Middle section of a litter-collecting catamaran's starboard hull. Datum: hull centreline, top of the bow joint; x towards the tunnel, y aft, z down, in mm.
- Bonds to the bow at y 0 (130 wide, 180 deep) and the stern at y 354 (200 wide, 222 deep).
- Crossbeams flush in the top: 20 x 20 at y 18, M6 at x ±28, ending at x -58; 40 x 20 at y 276, M6 at (±48, 269), ending at x -90.
- Battery 151 x 65 x 95, 1.2 kg, lifted out upwards; its 8 mm cable leaves towards the tunnel.
- Flat lid: M4 at (±51, 18), (±76, 263), and (0, 144) in a removable 94 x 20 x 6 bar.
- Panel bracket: M4 at (17, 316) and (17, 336).
- Lead litter to the basket's edge at (150, 216), and stop its tabs, z 88 to 122.
- A flooded bow stays separate, but vents, drains and signals through here. The stern bay breathes and signals through here too, above the water.
- The hull carries half of 22 kg; water at z 135 with the basket empty, and under 20 higher with 5 kg in it. Ten yearly, no moulds.

Ten a year without moulds points to powder printing in PA12, which also makes the inner structure in one piece with the skin. Walls are 2.2 mm, and a spigot 12 mm long at each end locates the bonded neighbours.

The front bulkhead is 2.5 mm thick and closed except for sealed fittings: the bow's vent, its leak probe and the channel to its drain. The battery sits in a ribbed cradle under a 96 x 179 mm opening, which passes its 65 x 151 mm case. Round the opening runs a groove 5.5 mm deep for a soft seal. Lugs inside it carry the removable bar.

Beam troughs have 0.4 mm of play a side and end in solid bosses for the M6 inserts. On the tunnel side a vane, 2.5 mm thick and set at 35 degrees, runs out to x 150. It spans z 62 to 170, so it works at the waterline and covers the basket's tabs. Two ribs and a lip stiffen it.

The model, in build123d:

```python
"""Starboard mid hull. x = 0 is the hull's centreline, with the tunnel at +x; y = 0 lies 258 aft of the bow joint; z = 0 is the flat top, and z points up.

It is drawn as the port hull, whose tunnel side is -x, and mirrored at the end.
"""

import functools
import math
from build123d import *

UPWARD = (Align.CENTER, Align.CENTER, Align.MIN)
INSERTS = {3: (5, 8, 9), 4: (8, 10, 11), 6: (10, 12, 14), 8: (10, 12, 16)}  # length, depth of the hole, diameter of the boss; the stock series, whose hole is d + 1
GLAND_PLAY, GLAND_WALL = 0.4, 3
SEAT_PLAY = 0.4  # a side, round what is set into a printed piece
LEAD_IN = 0.8
GASKET_W = 10
GASKET_PLAY = 0.5
BULB_SEAT = 5.5
DEPTH = 222
HULL_X = 328
TIP_Y, BOW_Y, WIDEST_Y, TRANSOM_Y = -478, -258, 30, 428
HULL_HALF, FORE_R, AFT_R, BOW_CURVE = 101, 1170, 2350, 0.00015
STEM = [(TIP_Y, -102), (-458, -68), (-434, -36), (-405, -16), (-340, -5), (BOW_Y, 0)]  # the reverse stem and the bow's top
BOW_EDGE = [(TIP_Y, 2), (-444, 24), (-400, 26), (-330, 14), (BOW_Y, 3)]  # height of the rounded deck edge
KEEL = [(TIP_Y, -108), (-440, -124), (-400, -140), (-340, -160), (BOW_Y, -180), (-180, -196), (-60, -213), (90, -DEPTH),
        (200, -220), (290, -214), (340, -212), (TRANSOM_Y, -212)]  # under water
KEEL_FLAT = 0.3  # share of the width
JOINT_Y, SPIGOT, BOND = 96, 12, 0.35  # bonded section joints
WALL, TOP_WALL, BULKHEAD, RIB, COAMING, SOLID_TIP = 2.2, 2.5, 2.5, 2, 2.5, 33  # the coaming is what stays under a hatch's groove
FORE_HATCH = (96, -207, -28, 10)  # width, from, to, corner radius
HATCH_LIP = 3
BAR_Y, BAR, BAR_SCREW_X = -114, (94, 20, 6), 41  # the hatch bar takes the middle deck screw
BATTERY = (65, 151, 95)
BATTERY_Y = -126
CRADLE_Z = -176
RIBS_Y, RIB_DEEP, RIB_Z = (-180, -22), 12, -160  # side ribs of the battery bay
LIMBER, BREATHER, BREATHER_Z = 10, 10, -32  # bilge water reaches the probes; the aft bay breathes, and its probe's lead passes, 100 above the water
BOW_VENT_Z, BOW_PROBE_Z = -40, -164  # in the bulkhead; the probe screws in from the battery bay
BOW_DRAIN, BOW_DRAIN_X, BOW_CHANNEL = (-246, -171), -57, (-24, 6)  # y, z and seat of the M8 screw in the inner bilge; x and bore of its closed channel
PROBE, PROBES = (24, 10, 5), [(-37, -206), (140, -217)]  # y and z in the battery bay, and in the aft bay behind the joint
POWER_PORT, VENT_PORT = (-144, -20, 16), (-104, -46, 12)  # y, z and thread of the openings in the inner wall
FRAME_Z = -194
MOUTH_HALF, MOUTH_Y = 178, -42  # where the guide vanes end, just inside the basket's walls
VANE_T, VANE_ANGLE, VANE_Z, VANE_RIBS = 2.5, 35, (-170, -62), (-145, -85)
VANE_LIP = 10  # it stiffens the free edge, stops the basket, and leaves under 5 to its wall
BEAM_H = 20
FRONT_BEAM = dict(y=-240, w=20, end=58, bolts=[(-28, -240), (28, -240)])
MIDDLE_BEAM = dict(y=18, w=40, end=90, bolts=[(-48, 11), (48, 11)])
FRONT_DECK_SCREWS = [(-51, -240), (51, -240)]
REAR_DECK_SCREWS = [(-76, 5), (76, 5)]
BRACKET_Y = (68, 357)
BRACKET_SCREW_X = 311
BRACKET_PITCH = 20


def along(table, y):
    """The value at y of a smooth curve through the table's rows, which never overshoots them."""
    rates = [(b[1] - a[1]) / (b[0] - a[0]) for a, b in zip(table, table[1:])]
    slopes = [rates[0], *(2 * p * q / (p + q) if p * q > 0 else 0 for p, q in zip(rates, rates[1:])), rates[-1]]
    k = min(max(sum(row[0] <= y for row in table) - 1, 0), len(rates) - 1)
    (y0, a), (y1, b) = table[k], table[k + 1]
    h, t = y1 - y0, (y - y0) / (y1 - y0)
    return (1 + 2 * t) * (1 - t) ** 2 * a + t * (1 - t) ** 2 * h * slopes[k] + t * t * (3 - 2 * t) * b + t * t * (t - 1) * h * slopes[k + 1]


def half_beam(y):
    """Half the hull's width: two arcs from the widest place, and a nearly straight entry."""
    if y < BOW_Y:
        root = WIDEST_Y - BOW_Y
        return half_beam(BOW_Y) - (BOW_Y - y) * root / math.sqrt(FORE_R ** 2 - root ** 2) - BOW_CURVE * (BOW_Y - y) ** 2
    r = FORE_R if y < WIDEST_Y else AFT_R
    return HULL_HALF - r + math.sqrt(r * r - (y - WIDEST_Y) ** 2)


def station(y, inset, bow):
    """The hull's section at y, drawn in by inset: a flat keel, round bilges, upright sides; at the bow a rounded deck edge too."""
    lean = lambda f: inset * math.hypot(1, f(y + 0.5) - f(y - 0.5))
    b = half_beam(y) - lean(half_beam)
    keel = along(KEEL, y) + lean(lambda v: along(KEEL, v))
    top = along(STEM, min(y, BOW_Y)) - lean(lambda v: along(STEM, min(v, BOW_Y))) if bow else -inset
    edge = min(along(BOW_EDGE, min(y, BOW_Y)), 0.45 * (top - keel)) if bow else -(inset + 2)
    flat, high, crown = KEEL_FLAT * b, top - keel, b - min(0.4 * edge + 1, 0.55 * b)
    side = [(flat, keel), (0.72 * b, keel), (b, keel + 0.1 * high), (b, keel + 0.3 * high), (b, keel + 0.6 * high), (b, top - edge)]
    curves = [side, [(b, top - edge), (b, top - 0.25 * edge), (crown, top)]] if bow else [side]
    port = [[Vector(x, y, z) for x, z in curve] for curve in curves]
    starboard = [[Vector(-x, y, z) for x, z in curve[::-1]] for curve in curves[::-1]]
    return Wire([*(Edge.make_bezier(*c) for c in port), Edge.make_line(port[-1][-1], starboard[0][0]),
                 *(Edge.make_bezier(*c) for c in starboard), Edge.make_line(starboard[-1][-1], port[0][0])])


@functools.cache
def hull_loft(inset, bow):
    """The skin of the bow, or of the hull aft of it, drawn in by inset; it runs a little past its ends."""
    start, end, count = (TIP_Y + SOLID_TIP * bool(inset), BOW_Y + 22, 22) if bow else (BOW_Y - 42, TRANSOM_Y + 42, 35)
    return Solid.make_loft([station(start + (end - start) * k / count, inset, bow) for k in range(count + 1)])


def hull_body(start, end, inset=0, bow=False, top=0):
    """The hull between two stations, drawn in by inset; aft of the bow its top is cut flat at -top."""
    with BuildPart() as body:
        add(hull_loft(inset, bow))
        block((-HULL_HALF - 9, HULL_HALF + 9), (start, end), (-DEPTH - 9, 9 if bow else -top), Mode.INTERSECT)
    return body.part


def patch(width, start, end, corner, grow=0):
    """A rounded rectangle on the centreline, from y = start to end, grown all round."""
    with BuildSketch() as shape:
        with Locations((0, (start + end) / 2)):
            RectangleRounded(width + 2 * grow, end - start + 2 * grow, max(corner + grow, 1))
    return shape.sketch


def band(outline, inner, outer):
    """The ring between two growths of a patch."""
    with BuildSketch() as ring:
        add(patch(*outline, outer))
        add(patch(*outline, inner), mode=Mode.SUBTRACT)
    return ring.sketch


def block(x, y, z, mode=Mode.ADD):
    """A box between two values on each axis."""
    with Locations((sum(x) / 2, sum(y) / 2, sum(z) / 2)):
        Box(abs(x[1] - x[0]), abs(y[1] - y[0]), abs(z[1] - z[0]), mode=mode)


def pegs(places, d, z0, z1, mode=Mode.ADD, plane=Plane.XY):
    """Round bosses, or holes, square to the plane, from z0 to z1."""
    with Locations(*[plane * Pos(u, v, min(z0, z1)) for u, v in places]):
        Cylinder(d / 2, abs(z1 - z0), align=UPWARD, mode=mode)


def holes(places, d, z0, z1, plane=Plane.XY):
    pegs(places, d, z0, z1, Mode.SUBTRACT, plane)


def insert_holes(places, size, z, way=-1, plane=Plane.XY):
    """Blind holes for heat-set inserts, from the face at z."""
    holes(places, size + 1, z - way, z + way * INSERTS[size][1], plane)


ACROSS = Plane.YZ  # its points are (y, z), and it faces port
ASTERN = Plane.XZ  # its points are (x, z), and it faces forward
BRACKET_SCREWS = [[(BRACKET_SCREW_X - HULL_X, y + s * BRACKET_PITCH / 2) for s in (-1, 1)] for y in BRACKET_Y]
BAR_SCREWS = [(s * BAR_SCREW_X, BAR_Y) for s in (-1, 1)]


def port_face(y):
    """How far the spot face of a gland stands inboard of the hull's centreline."""
    return round(half_beam(y)) + 4


def trough_walls(beam, deck_screws=()):
    """What stays solid round a beam's trough."""
    block((-HULL_HALF - 9, HULL_HALF + 9), (beam["y"] - beam["w"] / 2 - 3, beam["y"] + beam["w"] / 2 + 3), (1, -BEAM_H - 3), Mode.SUBTRACT)
    holes(beam["bolts"], INSERTS[6][2], -BEAM_H, -BEAM_H - INSERTS[6][1] - WALL)
    if deck_screws:
        holes(deck_screws, INSERTS[4][2], -BEAM_H, -BEAM_H - INSERTS[4][1] - WALL)


def trough(beam, deck_screws=()):
    """The seat of a beam, open to the tunnel and closed outboard, with the holes for its inserts."""
    half = beam["w"] / 2 + SEAT_PLAY
    side = [(half, -BEAM_H), (half, -LEAD_IN), (half + LEAD_IN + 1, 1)]
    with BuildSketch(ACROSS.offset(beam["end"] + 1)) as section:
        Polygon(*[(beam["y"] + y, z) for y, z in side], *[(beam["y"] - y, z) for y, z in side[::-1]], align=None)
    extrude(section.sketch, amount=-beam["end"] - HULL_HALF - 9, mode=Mode.SUBTRACT)
    insert_holes(beam["bolts"], 6, -BEAM_H)
    if deck_screws:
        insert_holes(deck_screws, 4, -BEAM_H)


def hatch(outline, seat):
    """An opening in the hull's top with the groove for its gasket."""
    extrude(patch(*outline), amount=-seat - COAMING - 1, mode=Mode.SUBTRACT)
    extrude(band(outline, HATCH_LIP - GASKET_PLAY, HATCH_LIP + GASKET_W + GASKET_PLAY), amount=-seat, mode=Mode.SUBTRACT)


def probe_pad(y, z):
    """What stays solid under a leak probe."""
    block((-PROBE[0] / 2 - 2, PROBE[0] / 2 + 2), (y - PROBE[1] / 2 - 1, y + PROBE[1] / 2 + 1), (-DEPTH - 9, z), Mode.SUBTRACT)


def guide_vane():
    """It leads what drifts along the port hull's inner side into the basket."""
    tip, slope = MOUTH_HALF - HULL_X, math.tan(math.radians(VANE_ANGLE))
    thick, root = VANE_T / math.cos(math.radians(VANE_ANGLE)), -0.7 * HULL_HALF
    front = MOUTH_Y - (root - tip) / slope
    with BuildPart() as vane:
        with BuildSketch(Plane.XY.offset(VANE_Z[0])):
            Polygon((tip, MOUTH_Y), (root, front), (root + thick, front), (tip + thick, MOUTH_Y), align=None)
        extrude(amount=VANE_Z[1] - VANE_Z[0])
        block((tip + VANE_T, tip + VANE_LIP), (MOUTH_Y - VANE_T, MOUTH_Y), VANE_Z)
        with BuildSketch(*[Plane.XY.offset(z) for z in VANE_RIBS]):
            Polygon((tip + thick, MOUTH_Y - 2), (root + thick / 2, front + 1), (root + thick / 2, MOUTH_Y - 2), align=None)
        extrude(amount=RIB)
    return vane.part


@functools.cache
def make_port_mid_hull():
    wide, floor = (-HULL_HALF - 9, HULL_HALF + 9), -DEPTH - 9
    half_w, half_l = BATTERY[0] / 2, BATTERY[1] / 2
    (drain_y, drain_z), (channel_x, channel_d), (insert_l, _, boss) = BOW_DRAIN, BOW_CHANNEL, INSERTS[8]
    with BuildPart() as ribs:
        for y in RIBS_Y:
            block(wide, (y - RIB / 2, y + RIB / 2), (RIB_Z, 1))
        add(hull_loft(WALL + RIB_DEEP, False), mode=Mode.SUBTRACT)
    with BuildPart() as room:  # the battery bay between two bulkheads
        add(hull_body(BOW_Y + BULKHEAD, JOINT_Y - BULKHEAD, WALL, top=TOP_WALL))
        trough_walls(FRONT_BEAM, FRONT_DECK_SCREWS)
        block(wide, (BOW_Y, FRONT_BEAM["y"]), (1, -BEAM_H - 3), Mode.SUBTRACT)
        trough_walls(MIDDLE_BEAM, REAR_DECK_SCREWS)
        extrude(patch(*FORE_HATCH, HATCH_LIP + GASKET_W + 3), amount=-BULB_SEAT - COAMING, mode=Mode.SUBTRACT)
        holes(BRACKET_SCREWS[0], INSERTS[4][2], 0, -INSERTS[4][1] - WALL)
        for y in (BATTERY_Y - half_l + 6, BATTERY_Y, BATTERY_Y + half_l - 6):  # floors under the cradle
            for s in (-1, 1):
                block((s * LIMBER / 2, s * wide[1]), (y - RIB / 2, y + RIB / 2), (floor, CRADLE_Z - 1), Mode.SUBTRACT)
        block((-half_w, half_w), (BATTERY_Y - half_l, BATTERY_Y + half_l), (CRADLE_Z - 3, CRADLE_Z), Mode.SUBTRACT)
        for s in (-1, 1):  # pockets for the ends of the battery
            block((-half_w - 3, half_w + 3), (BATTERY_Y + s * (half_l - 24), BATTERY_Y + s * (half_l + 3)), (CRADLE_Z - 3, CRADLE_Z + 20), Mode.SUBTRACT)
        probe_pad(*PROBES[0])
        holes([(0, BOW_PROBE_Z)], boss, -BOW_Y, -BOW_Y - insert_l, ASTERN)
        block((wide[0], channel_x + channel_d), (BOW_Y, drain_y + boss / 2 + 1), (floor, drain_z + boss / 2 + 1), Mode.SUBTRACT)  # solid round the bow's drain
        block((-RIB / 2, RIB / 2), (PROBES[0][0] + 14, JOINT_Y), (floor, FRAME_Z), Mode.SUBTRACT)  # centre web
        add(ribs.part, mode=Mode.SUBTRACT)
    with BuildPart() as hull:
        add(hull_body(BOW_Y, JOINT_Y))
        add(hull_body(BOW_Y - SPIGOT, BOW_Y + 1, WALL + BOND, bow=True))
        add(hull_body(BOW_Y - SPIGOT - 1, BOW_Y, 2 * WALL, bow=True), mode=Mode.SUBTRACT)
        add(hull_body(JOINT_Y - 1, JOINT_Y + SPIGOT, WALL + BOND, top=TOP_WALL + BOND))
        add(hull_body(JOINT_Y, JOINT_Y + SPIGOT + 1, 2 * WALL, top=TOP_WALL + WALL), mode=Mode.SUBTRACT)
        for end in (0, -1):
            chamfer(hull.faces().sort_by(Axis.Y)[end].outer_wire().edges(), LEAD_IN)
        for y, z, d in (POWER_PORT, VENT_PORT):
            pegs([(y, z)], 2 * d + 2, -port_face(y), -port_face(y) + 12, plane=ACROSS)
        pegs([BOW_DRAIN], boss, BOW_DRAIN_X, channel_x, plane=ACROSS)
        add(guide_vane())
        add(room.part, mode=Mode.SUBTRACT)
        for y, z, d in (POWER_PORT, VENT_PORT):
            holes([(y, z)], 2 * d - 3, -port_face(y) + GLAND_WALL, -port_face(y) + 16, ACROSS)
            holes([(y, z)], d + GLAND_PLAY, -port_face(y) - 1, -port_face(y) + 16, ACROSS)
        block((-half_w - 0.5, half_w + 0.5), (BATTERY_Y - half_l - 0.5, BATTERY_Y + half_l + 0.5), (CRADLE_Z, CRADLE_Z + 21), Mode.SUBTRACT)
        holes([(0, BREATHER_Z)], BREATHER, -JOINT_Y - 1, -JOINT_Y + BULKHEAD + 1, ASTERN)
        holes([(0, BOW_VENT_Z)], 12 + GLAND_PLAY, -BOW_Y + 1, -BOW_Y - BULKHEAD - 1, ASTERN)
        holes([(0, BOW_PROBE_Z)], 9, -BOW_Y + 1, -BOW_Y - insert_l - 1, ASTERN)
        insert_holes([BOW_DRAIN], 8, BOW_DRAIN_X, 1, ACROSS)
        holes([BOW_DRAIN], channel_d, BOW_DRAIN_X, channel_x + channel_d / 2 + 0.5, ACROSS)
        holes([(channel_x, drain_z)], channel_d - 0.5, -BOW_Y + 1, -drain_y, ASTERN)
        trough(FRONT_BEAM, FRONT_DECK_SCREWS)
        trough(MIDDLE_BEAM, REAR_DECK_SCREWS)
        hatch(FORE_HATCH, BULB_SEAT)
        for s in (-1, 1):  # lugs for the hatch bar
            block((s * (half_w + 2), s * (FORE_HATCH[0] / 2 + 6)), (BAR_Y - 13, BAR_Y + 13), (-BULB_SEAT - 0.5, -BAR[2] - INSERTS[4][1] - WALL))
        block((-BAR[0] / 2 - 0.5, BAR[0] / 2 + 0.5), (BAR_Y - BAR[1] / 2 - SEAT_PLAY, BAR_Y + BAR[1] / 2 + SEAT_PLAY), (0, -BAR[2]), Mode.SUBTRACT)
        insert_holes(BAR_SCREWS, 4, -BAR[2])
        insert_holes(BRACKET_SCREWS[0], 4, 0)
    return hull.part


piece = make_port_mid_hull()

with BuildPart() as other:
    add(piece)
    mirror(about=Plane.YZ, mode=Mode.REPLACE)

result = other.part
```
